The battery of a delivery robot goes in from below, and this part carries it. Take the middle of the battery's lower front edge as datum, x to the rear, y to the right.

The battery is 300 x 140 x 96 mm, weighs 6.6 kg and has edges rounded to 5 mm. Its underside is level with the chassis plate's. It passes through a 340 x 150 mm opening that begins 6 mm ahead of it. The chassis has M5 threads at x = 23 and 243, y = ±85. Two straps hold the battery down; their feet take M5 screws at x = 63 and 273, y = ±85. At each strap the opening widens to 194 mm over a length of 28 mm, so that the feet stand on this part.

The main fuse sits behind the battery on two M4 threads, 24 mm up, at y = -22 and 62. Its holder is 96 x 26 mm. Two 12 mm battery poles, 54 mm up, must stay free.

Expect 3 g at door sills. Keep 30 mm clear above the floor, which is 42 mm below the battery. 100 a year.

A flat base with two upturned ends does the whole job: it carries the battery, stops it sliding and holds the fuse. It is laser cut from 2.5 mm 5052 sheet, which takes a bend of one thickness inside radius. The battery's 5 mm edge rounding clears that bend.

The base is 290 x 192 mm, wide enough to reach the threads at y = ±85 outside the opening. The end tabs are only 140 mm wide and pass up through it. They stand 0.5 mm off each end of the battery.

The front tab rises 19.5 mm, enough to locate the battery. The rear one rises 39 mm to back the fuse holder, and ends 9 mm below the poles. At 3 g the battery presses with 194 N. It bears on the 130 mm of its flat underside, midway between screw rows 170 mm apart: that is 5.1 N m, or about 17 MPa in the base.

The strap holes take clinch nuts and the fuse holes clinch studs, so each joint is tightened from one side.

The model, in CadQuery:

```python
"""Battery tray. Screwed under the chassis; its tabs hold the battery's ends, and the rear one carries the main fuse.
z = 0 is the tray's underside; the middle of the battery's lower front edge lies at (-188, 0, 2.5). CHASSIS_Z and FUSE_Z are heights above the floor"""

import cadquery as cq

CLEAR = {3: 3.4, 4: 4.5, 5: 5.5, 6: 6.6, 8: 9}  # ISO 273 clearance holes
CLINCH_HOLE = {4: 5.4, 5: 6.4, 6: 8.7, 8: 10.5}
CHASSIS_Z = 42
BATTERY_X0 = -188
BATTERY_X1 = 112
BATTERY_W = 140
STRAP_XS = (-125, 85)
STRAP_SCREW_Y = 85
TRAY_T = 2.5
TRAY_HALF = 96
TRAY_SCREW_XS = (-165, 55)
FUSE_Y = 20
FUSE_Z = 66
FUSE_PITCH = 84
TRAY_Z, FUSE_X = CHASSIS_Z - TRAY_T, BATTERY_X1 + 0.5 + TRAY_T


def grid(xs, ys):
    return [(x, y) for x in xs for y in ys]


def both(size):
    return (-size, size)


STRAP_SCREWS, BAY_SCREWS = grid(STRAP_XS, both(STRAP_SCREW_Y)), grid(TRAY_SCREW_XS, both(STRAP_SCREW_Y))
FUSE_STUDS = [(FUSE_Y + y, FUSE_Z - TRAY_Z) for y in both(FUSE_PITCH / 2)]

t = TRAY_T
front, rear = BATTERY_X0 - 0.5 - t, FUSE_X
top = FUSE_Z + 15 - TRAY_Z

# the bent sheet: inside radius one thickness, outside radius two
tray = (
    cq.Workplane("XZ")
    .polyline([
        (front, 0), (rear, 0), (rear, top), (rear - t, top),
        (rear - t, t), (front + t, t), (front + t, 22), (front, 22),
    ])
    .close()
    .extrude(BATTERY_W / 2, both=True)
    .edges("|Y").filter(lambda e: abs(e.Center().z - t) < 0.01).fillet(t)
    .edges("|Y and <Z").fillet(2 * t)
)

# the floor, wider than the battery, with the screw holes
x0, x1 = BATTERY_X0 + 2 * t, BATTERY_X1 - 2 * t
floor = (
    cq.Workplane("XY")
    .moveTo((x0 + x1) / 2, 0)
    .rect(x1 - x0, 2 * TRAY_HALF)
    .extrude(t)
    .edges("|Z").fillet(4)
)
bay_holes = cq.Workplane("XY").pushPoints(BAY_SCREWS).circle(CLEAR[5] / 2).extrude(t)
strap_holes = cq.Workplane("XY").pushPoints(STRAP_SCREWS).circle(CLINCH_HOLE[5] / 2).extrude(t)

fuse_holes = cq.Workplane("YZ", origin=(FUSE_X, 0, 0)).pushPoints(FUSE_STUDS).circle(4 / 2).extrude(-t)

result = tray.union(floor).cut(bay_holes).cut(strap_holes).cut(fuse_holes)
```
